This part links a pool cleaner's head to its rear tube, carries float and ballast, and is what people grab. Along its axis from the dome's centre:

The neck's bore is 56.4 mm to 66.5, then 57.6 mm to 80, with two opposite windows from 68.5 to 72.5. Slots 10.6 mm wide and 61 mm across lead into them from its end, with the tube turned 30 degrees from upright. A hood on the dome, from 33 to 52, locks its angle in five notches 5.7 mm wide, 7.5 degrees apart, at 60.5 to 61.9 mm radius. The rear tube's socket starts at 215.6, is 62 mm wide narrowing to 60.7 at its floor at 238.5, and has two 12.4 mm windows from 220.9 to 226.5. A rubber valve inside has a 54 mm flange at 60, a 49.8 mm plug to 69, whose 2 mm wall is spread from inside by a 46.5 mm collar, and a body 42 mm wide.

It holds 85 cm³ of foam 80 mm above the axis and 63 g of steel 68 mm below. Each is shut in from both sides by a snap cap, whose 2 mm flange lies in a rebate and whose two legs hook behind 16 mm wide catches in the middle. Loads are 60 N upward at the grip and 150 N along the axis, in sun and chlorine; 30,000 a year.

One ASA moulding does all of this, so no joint lies between grip, float and tube. The halves part in the plane of the arms, and a core from each end forms the bore. It widens from 52.4 to 55.4 mm toward the hose for draft, while a 49.6 mm mouth grips the valve's plug.

Lugs 10 mm wide run in the neck's windows, and 12 mm barbs catch the rear socket. An O-ring groove lies near each end. The two pods are open through their sides, so foam and plates load from there.

The handle bar is 24 mm wide and 4.3 mm thick in the middle, which draft thins to 3.7 mm at its edges, and ends in a 5.4 mm tongue under the dome's hood. The stresses below are at the surface of its thick middle, for a section modulus of 59.3 mm³. A light press frees it from its notch. Lifted with 60 N, 35 mm from its root, it sees about 15 MPa with the tongue held. As a free cantilever it would see 35 MPa.

The model, in CadQuery:

```python
"""Carrier tube. The lower tube with the arms of float and ballast and the handle bar; x along the tube, z toward the float."""

import math
import cadquery as cq

WALL = 2.4
HOOD_S = (33, 52)
NECK_END = 80
SEAL_BORE_R, GUIDE_BORE_R, BORE_STEP = 28.2, 28.8, 66.5
WINDOW_S = (68.5, 72.5)
LUG_R = 30.3
LUG_W = 10
TUBE_TIP, TUBE_END, ARM_S = 60, 238.2, 215.3
TUBE_R, TUBE_BORE_R, MOUTH_BORE_R, REAR_SPIGOT_R = (29.3, 30.2), (26.2, 27.7), 24.8, 30.25
CORD = 2
NECK_RING_S = 63.4
REAR_RING_S = 233.5
BARB_S, BARB_R, BARB_W, LAND_R = (221, 226), 31.8, 12, 30.85
ARM_T, WEB_T, ARM_DRAFT = 3.7, 2.4, 1.5
FLOAT_POD = ((-183, 118, 3), (-217, 109.8, 110), (-243, 85.6, 3), (-192, 35.6, 3), (-153.6, 79.3, 3))
BALLAST_POD = ((-214, -85, 4), (-200, -91, 22), (-185, -89.5, 3), (-167, -58.3, 3), (-ARM_S, -38.5, 3))
LEDGE_H, BAR_H, BAR_Y = (14.3, 18), (57.5, 61.8), 12
TONGUE_S, TONGUE_W = (48.7, 44.5), 5.4  # the bar's tip, below and above
ARMS = (
    *FLOAT_POD[:3], (-218, 61.1, 1), (-ARM_S, 37, 40), (-ARM_S, -38.5, 200), *BALLAST_POD[:3],
    (-125, LEDGE_H[0], 28), (-NECK_END - 0.3, LEDGE_H[0]), (-NECK_END - 0.3, LEDGE_H[1]), (-168.8, LEDGE_H[1], 44), (-189.5, 38.4, 1),
    (-156, 76.5, 1), (-141.6, BAR_H[0], 22), (-TONGUE_S[0], BAR_H[0], 0.5), (-TONGUE_S[1], BAR_H[1]), (-140, BAR_H[1], 18),
)
BAY = ((-215.3, 59.3, 0.5), (-212.3, 37, 40), (-211.6, 0), (-211.6, -40, 1.2), (-170.4, -56.9, 1.2), (-134, 6.2, 20), (-121.5, LEDGE_H[0], 0.6), (-170.3, LEDGE_H[0], 48))
GUSSET = ((-181, 27.8), (-137, 28.4), (-159, 33, 45), (-176, 55), (-191, 38))
FLOAT_Y, FLOAT_FLARE, BALLAST_Y, BALLAST_FLARE = 22.5, 6, 20, 10  # half width of each pod at its tip, and how it widens toward the tube
ARM_Y, LEDGE_Y = 32, 30
LEDGE_WAIST = ((-132, ARM_Y), (-106, 25, 40), (-92, 25, 20), (-NECK_END + 2, 29))  # in plan: the ledges run out into the tube, and rise again toward the neck
CAP_INSET = 2.5
CAP_FLANGE = 2
LEG_INSET = 6.4
CATCH_W = 16
ALONG = cq.Location(cq.Vector(0, 0, 0), cq.Vector(0, 1, 0), -90)  # lays a piece of the tube along -x
SIDE = cq.Location(cq.Plane.named("XZ"))  # lays a side view's z toward the near side


def tan(degrees):
    return math.tan(math.radians(degrees))


def turns(corners):
    """For each corner: its place, its radius, the ways in and out, and the angle by which the outline turns left there."""
    points = [cq.Vector(*corner[:2]) for corner in corners]
    for k, corner in enumerate(corners):
        a, b = (points[k] - points[k - 1]).normalized(), (points[(k + 1) % len(points)] - points[k]).normalized()
        yield points[k], corner[2] if len(corner) > 2 else 0, a, b, math.atan2(a.cross(b).z, a.dot(b))


def inset(corners, by, least=0.4):
    """The corners of an anticlockwise outline, moved inward."""
    moved = []
    for point, radius, a, b, turn in turns(corners):
        point = point + cq.Vector(-a.y - b.y, a.x + b.x) * (by / (1 + a.dot(b)))
        moved.append((point.x, point.y, radius and max(radius - math.copysign(1, turn) * by, least)))
    return moved


def outline(corners):
    """A closed wire through corners (x, y) or (x, y, radius)."""
    rows, edges = list(turns(corners)), []
    legs = [radius * math.tan(abs(turn) / 2) for _, radius, _, _, turn in rows]
    for k in range(len(rows)):  # where two radii would overlap, the longer gives way
        over = legs[k] + legs[k - 1] + 0.05 - (rows[k][0] - rows[k - 1][0]).Length
        if over > 0 and legs[k] + legs[k - 1]:
            legs[k if legs[k] > legs[k - 1] else k - 1] -= over
    bends = [(point - a * leg, point + b * leg, a) for (point, _, a, b, _), leg in zip(rows, legs)]
    for (start, end, way), following in zip(bends, bends[1:] + bends[:1]):
        if (end - start).Length > 1e-6:
            edges.append(cq.Edge.makeTangentArc(start, way, end))
        edges.append(cq.Edge.makeLine(end, following[0]))
    return cq.Wire.assembleEdges(edges)


def oblong(x0, x1, y0, y1, radius=0):
    return (x0, y0, radius), (x1, y0, radius), (x1, y1, radius), (x0, y1, radius)


def raised(shape, z):
    return shape.moved(cq.Location(cq.Vector(0, 0, z)))


def revolved(corners):
    """A section (radius, z) turned about the z axis."""
    return cq.Solid.revolve(outline(corners).moved(SIDE), [], 360, cq.Vector(0, 0, 0), cq.Vector(0, 0, 1))


def extruded(corners, start, end):
    return raised(cq.Solid.extrudeLinear(outline(corners), [], cq.Vector(0, 0, end - start)), start)


def drafted(corners, start, end, draft, both=False):
    """An outline at z = start that narrows by draft on its way to end; with both, to either side."""
    far = outline(inset(corners, abs(end - start) * tan(draft)))
    wires = [raised(outline(corners), start), raised(far, end)]
    if both:
        wires = [raised(far, 2 * start - end), *wires]
    return cq.Solid.makeLoft(wires, True)


def pod_centre(pod):
    return sum(pod[k][0] for k in (0, 2, 3, 4)) / 4, sum(pod[k][1] for k in (0, 2, 3, 4)) / 4


def centred(pod):
    x, y = pod_centre(pod)
    return [(corner[0] - x, corner[1] - y, corner[2]) for corner in pod]


def pod_place(pod):
    return SIDE * cq.Location(cq.Vector(*pod_centre(pod)))


def pod_width(pod, height):
    if pod is FLOAT_POD:
        return FLOAT_Y + (pod[0][1] - height) * tan(FLOAT_FLARE)
    return BALLAST_Y + (height - pod[1][1]) * tan(BALLAST_FLARE)


def pod_face(pod):
    """Where the near face of a pod lies, about the pod's centre."""
    flare = -FLOAT_FLARE if pod is FLOAT_POD else BALLAST_FLARE
    return cq.Location(cq.Vector(0, 0, pod_width(pod, pod_centre(pod)[1])), cq.Vector(1, 0, 0), flare)


def pod_walls(pod):
    """The middles of two opposite walls of a pod: x along the wall, y inward."""
    corners = centred(pod)
    return [
        cq.Location(cq.Vector((a[0] + b[0]) / 2, (a[1] + b[1]) / 2, 0), cq.Vector(0, 0, 1), math.degrees(math.atan2(b[1] - a[1], b[0] - a[0])))
        for a, b in ((corners[2], corners[3]), (corners[4], corners[0]))
    ]


def pod_hollow(pod):
    """The way through a pod, with a rebate for each cap and two catches in the middle."""
    rebate = extruded(inset(centred(pod), CAP_INSET, 0.8), 0, 40).intersect(
        extruded(oblong(-60, 60, -60, 60), -CAP_FLANGE, 5).moved(pod_face(pod))
    )
    hollow = (
        cq.Workplane(obj=drafted(inset(centred(pod), ARM_T, 0.6), 0, 33, -0.8, both=True))
        .union(rebate)
        .union(rebate.mirror("XY"))
    )
    catch = extruded(oblong(-CATCH_W / 2, CATCH_W / 2, 0, LEG_INSET - 0.1, 0.5), -WEB_T / 2, WEB_T / 2)
    for wall in pod_walls(pod):
        hollow = hollow.cut(catch.moved(wall))
    return hollow.val()


def ring_groove(place, bore, rim):
    """Corners of the groove for an O-ring, which a bore squeezes by a fifth."""
    root, half = bore - 0.8 * CORD, 0.65 * CORD
    return [(rim, place - half - 0.1), (root, place - half), (root, place + half), (rim, place + half + 0.1)]


def tube_bore():
    return revolved([(0, TUBE_TIP - 1), (MOUTH_BORE_R, TUBE_TIP - 1), (MOUTH_BORE_R, WINDOW_S[0]), (TUBE_BORE_R[0], WINDOW_S[1]), (TUBE_BORE_R[1], TUBE_END + 1), (0, TUBE_END + 1)])


near = [(pod_width(FLOAT_POD, 125), 125), (pod_width(FLOAT_POD, 30), 30, 30), (LEDGE_Y, 16, 20), (ARM_Y, 3, 20), (pod_width(BALLAST_POD, -23), -23, 40), (pod_width(BALLAST_POD, -96), -96)]
seal, guide = SEAL_BORE_R - 0.15, GUIDE_BORE_R - 0.15
tube = cq.Workplane(obj=revolved([
    (0, TUBE_TIP), (seal - 0.6, TUBE_TIP), (seal, TUBE_TIP + 0.6), *ring_groove(NECK_RING_S, SEAL_BORE_R, seal), (seal, BORE_STEP - 0.6), (guide, BORE_STEP + 1.4),
    (guide, NECK_END), (TUBE_R[0], NECK_END + 0.3), (TUBE_R[1], ARM_S - 1), (LAND_R, ARM_S + 1), (LAND_R, BARB_S[1] + 0.5), (REAR_SPIGOT_R, BARB_S[1] + 2.5),
    *ring_groove(REAR_RING_S, REAR_SPIGOT_R + 0.15, REAR_SPIGOT_R), (REAR_SPIGOT_R, TUBE_END - 1), (REAR_SPIGOT_R - 0.6, TUBE_END), (0, TUBE_END),
]))
# The lugs of the bayonet, and the barbs that hold the tapered tube
lugs = revolved([(guide - 1, WINDOW_S[0] + 0.2), (LUG_R, WINDOW_S[0] + 0.3, 0.4), (LUG_R, WINDOW_S[1] - 0.2), (guide - 1, WINDOW_S[1] - 0.1)])
barbs = revolved([(REAR_SPIGOT_R - 1, BARB_S[0]), (BARB_R, BARB_S[0] + 0.05), (BARB_R, BARB_S[0] + 1), (LAND_R - 0.2, BARB_S[1]), (REAR_SPIGOT_R - 1, BARB_S[1])])
for band, width in ((lugs, LUG_W), (barbs, BARB_W)):
    tube = tube.union(band.intersect(extruded(oblong(-40, 40, -width / 2, width / 2), 0, TUBE_END)))

section = extruded([*near, *[(-y, *rest) for y, *rest in near[::-1]]], -260, 0).moved(cq.Location(cq.Plane.named("YZ")))
waist = extruded([(-146, ARM_Y - 2), (-128, BAR_Y, 25), (-30, BAR_Y), (-30, 40), (-146, 40)], 48, 78)
bay = drafted(BAY, WEB_T / 2, 34, -0.8).moved(SIDE)
ledge = extruded([*LEDGE_WAIST, (LEDGE_WAIST[-1][0], 40), (LEDGE_WAIST[0][0], 40)], -20, 25)
# The bar ends in a tongue, which springs up into a notch of the dome's hood
shoulder = extruded([(-HOOD_S[1] - 1.2, 20), (-HOOD_S[1] - 0.8, TONGUE_W / 2, 0.6), (-30, TONGUE_W / 2), (-30, 20)], 48, 78)

carrier = cq.Workplane(obj=drafted(ARMS, 0, 33, ARM_DRAFT, both=True).moved(SIDE)).intersect(section)
for cutter in (waist, bay, ledge, shoulder):
    carrier = carrier.cut(cutter).cut(cutter.mirror("XZ"))
for pod in (FLOAT_POD, BALLAST_POD):
    carrier = carrier.cut(pod_hollow(pod).moved(pod_place(pod)))

result = (
    carrier
    .union(extruded(GUSSET, -WALL / 2, WALL / 2).moved(SIDE))
    .union(tube.val().moved(ALONG))
    .cut(tube_bore().moved(ALONG))
)
```
